Lower half of the gearbox that spins a toy robot's torso. Datum: waist axis, tray underside; y rearward, z up, mm.
- Upper half meets it at z 11.5.
- Three posts carry it at z 9.5: (0, 46) and (±12.8, -16), with 2.2 mm screws from above.
- Spindle: 14 mm, reaching down to z -0.7. It rests on a washer, 14.2 x 20 x 0.5, whose underside is at z 6.5. 190 rpm.
- Sideways load on the spindle here: 120 N, when a child pushes an arm down.
- Gear pins, 2 x 20 mm, feet at z -1: (0, 18.9) and (5.8, 30.2). Lowest gears at z 2.4 and 5.8.
- Motor: 20.1 mm can with flats 15.1 apart, facing the sides; 6.1 mm boss; axis (-7.9, 28), face at z -1.5, hanging down. Its rear end is at z -28; a post of the chassis, with its top at z -28.1, stops it there.
- Room: x ±17.5, between two other gearboxes.
- Greased, indoors. 100,000 a year.

This half has to be housing, motor mount and bearing at once. Moulded in nylon it can be all three: PA6 wears well against a greased spindle, so no bush is needed. At 120 N the bearing sees 120 / (14 x 6.5) = 1.3 MPa.

- The bearing is a collar as high as the washer's seat, 6.5 mm. Its bore is about 0.2 larger than the spindle.
- The outline is 34.2 mm wide, leaving 0.4 on each side. Walls are 1.2 mm.
- A sleeve 9 mm deep grips 7.5 mm of the motor by its flats, which takes its torque without a screw. The sleeve has a little play, but the pinion pressed on the motor's shaft is 7.6 mm across and cannot pass the 6.2 mm bore in the floor, so the motor cannot drop out. The chassis post stops it after 0.1 mm, before the pinion sinks 1 mm and rubs on the floor. A bored seat centres its boss.
- The pins are pressed into blind seats of 1.97 mm. Posts of different height round them carry the two lowest gears 0.15 below their planes.
- Three ears, 2 mm thick, lie at the seam. One screw through each clamps both halves to the post below.

The model, in CadQuery:

```python
"""Waist tray."""

import math
import cadquery as cq

DRAFT = 0.6
CLEAR_D = 2.4
BOSS_D = 4.6
MODULE = 0.6
MESH_PLAY = 0.1
PINION = 10
FIRST = (30, 12)
THIRD = (30, 15)
WAIST_GEAR = 48
TIER = 3.4
GEAR_FLOOR = 2.4  # first plane of gears, from the tray's underside
PIN_SEAT = 1.97
PIN_FOOT = -1
END_PLAY = 0.15


def apart(a, b):
    """Centre distance of two gears."""
    return MODULE * (a + b) / 2 + MESH_PLAY


def polar(centre, reach, angle):
    return centre[0] + reach * math.cos(math.radians(angle)), centre[1] + reach * math.sin(math.radians(angle))


def both(*places):
    """Each place on the right and on the left."""
    return [(side * x, *rest) for x, *rest in places for side in (-1, 1)]


def tier(k):
    return GEAR_FLOOR + k * TIER


MOTOR_D = 20.1
MOTOR_FLATS = 15.1
MOTOR_BOSS_D = 6.1
SLEEVE_L, MOTOR_BACK = 9, 1.5  # depth of the sleeve, and of the motor's face, below the tray's underside
CASE_WALL = 1.2
NEAR_PIN = 0, apart(THIRD[1], WAIST_GEAR) - MESH_PLAY  # this mesh has its play from the spindle's bearings
FAR_PIN = polar(NEAR_PIN, apart(FIRST[1], FIRST[0]), 63)
WAIST_MOTOR = polar(NEAR_PIN, apart(PINION, FIRST[0]), 131)  # seen from above, its pinion clears the far pin's wheel by 0.6
TRAY_HALF, TRAY_BACK, TRAY_R, TRAY_H = 17.1, 42, 7, 11.5
TRAY_EARS, EAR_R, EAR_T = [(0, 46), *both((12.8, -16))], 3, 2
SPINDLE_D = 14
THRUST_Z = 6.5
RUN = 0.2


def post(place, d, root, tip):
    """A round boss or core pin along z, d across at its tip and wider toward its root."""
    length = abs(tip - root)
    root_r = d / 2 + length * math.tan(math.radians(DRAFT))
    way = cq.Vector(0, 0, 1 if tip > root else -1)
    return cq.Workplane(obj=cq.Solid.makeCone(root_r, d / 2, length, cq.Vector(*place, root), way))


def hole(place, d, a, b):
    """A parallel hole along z."""
    return cq.Workplane("XY", origin=(*place, a)).circle(d / 2).extrude(b - a)


def drafted(outline, root, tip):
    """An outline of the xy plane drawn from level root to level tip, narrowing on its way."""
    prism = outline.extrude(abs(tip - root), taper=DRAFT)
    return (prism if tip > root else prism.mirror("XY")).translate((0, 0, root))


def motor_outline(play):
    """The motor's round with two flats, which face along x."""
    r = MOTOR_D / 2 + play
    flat = MOTOR_FLATS / 2 + play
    end = math.sqrt(r**2 - flat**2)
    return (
        cq.Workplane("XY", origin=(*WAIST_MOTOR, 0))
        .moveTo(flat, -end)
        .lineTo(flat, end)
        .threePointArc((0, r), (-flat, end))
        .lineTo(-flat, -end)
        .threePointArc((0, -r), (flat, -end))
        .close()
    )


def tray_outline(depth=0):
    half, back, r = TRAY_HALF - depth, TRAY_BACK - depth, TRAY_R - depth
    return (
        cq.Workplane("XY")
        .moveTo(-half, 0)
        .threePointArc((0, -half), (half, 0))
        .lineTo(half, back - r)
        .tangentArcPoint((half - r, back), relative=False)
        .lineTo(r - half, back)
        .tangentArcPoint((-half, back - r), relative=False)
        .close()
    )


# A shallow box from the gearbox's seam down to the underside, with three ears
tray = drafted(tray_outline(), TRAY_H, 0)
for x, y in TRAY_EARS:
    ear = (
        cq.Workplane("XY", origin=(x, y, TRAY_H - EAR_T))
        .transformed(rotate=(0, 0, math.degrees(math.atan2(y, x))))
        .center(-EAR_R, 0)
        .slot2D(4 * EAR_R, 2 * EAR_R)
        .extrude(EAR_T)
    )
    tray = tray.union(ear)
tray = tray.cut(drafted(tray_outline(CASE_WALL), TRAY_H, CASE_WALL))
for place in TRAY_EARS:
    tray = tray.cut(hole(place, CLEAR_D, TRAY_H - EAR_T, TRAY_H + EAR_T))

# The sleeve holds a 130 motor by its flats and centres its boss
tray = tray.union(drafted(motor_outline(CASE_WALL + 0.2), 0, -SLEEVE_L))
tray = tray.union(motor_outline(CASE_WALL + 0.2).extrude(CASE_WALL))

for pin, seat in ((NEAR_PIN, tier(0)), (FAR_PIN, tier(1))):
    tray = (
        tray.union(post(pin, BOSS_D - 0.4, 0.5, seat - END_PLAY))
        .union(post(pin, BOSS_D - 0.4, 0, PIN_FOOT - 1))
        .cut(hole(pin, PIN_SEAT, PIN_FOOT, TRAY_H))
    )

tray = tray.union(post((0, 0), SPINDLE_D + 3.6, 0.5, THRUST_Z))
tray = tray.cut(post((0, 0), SPINDLE_D + RUN - 0.1, THRUST_Z, 0))

# Motor seat
tray = (
    tray.cut(drafted(motor_outline(0.1), -SLEEVE_L, 0))
    .union(post(WAIST_MOTOR, MOTOR_BOSS_D + 2.6, 0, -MOTOR_BACK))
    .cut(hole(WAIST_MOTOR, MOTOR_BOSS_D + 0.1, -MOTOR_BACK, CASE_WALL + 0.01))
)

result = tray
```
